Each of these 450 parts a year helps carry a slowly turning nylon shell of 55 mm radius that holds a patient's hand. It spins at up to 170 rpm on a fixed 3 mm steel pin, whose axis lies 58.25 mm from the shell's, in a pocket 7.5 mm wide and 32.6 mm long above a seat of 62 mm radius. The load reaches about 85 N in a spasm, sometimes on little more than 1 mm of its length; it works indoors, and no one will oil it.

The pin's position fixes the diameter: 2 × (58.25 − 55) = 6.5 mm. That leaves 0.5 mm between the roller and the seat behind it.

Acetal runs dry on a steel pin, and bar stock turns quickly to a plain sleeve, so no separate bush or bearing is needed. The 3.1 mm bore gives 0.1 mm of play on the pin and leaves a wall of 1.7 mm.

A length of 32 mm leaves 0.3 mm free at each end of the pocket. The outer edges have 0.4 mm chamfers, so that no sharp corner runs against the shell. Where the shell bears on only a narrow land, wear has to be watched in test.

CAD program (CadQuery, mm):

```python
"""Roller."""

import cadquery as cq

ROLLER_D = 6.5
ROLLER_L = 32
ROLLER_BORE = 3.1
ROLLER_CHAMFER = 0.4
length = ROLLER_L

result = (
    cq.Workplane("XY")
    .circle(ROLLER_D / 2)
    .extrude(length)
    .faces("<Z or >Z")
    .edges()
    .chamfer(ROLLER_CHAMFER)
    .faces(">Z")
    .workplane()
    .hole(ROLLER_BORE)
)
```
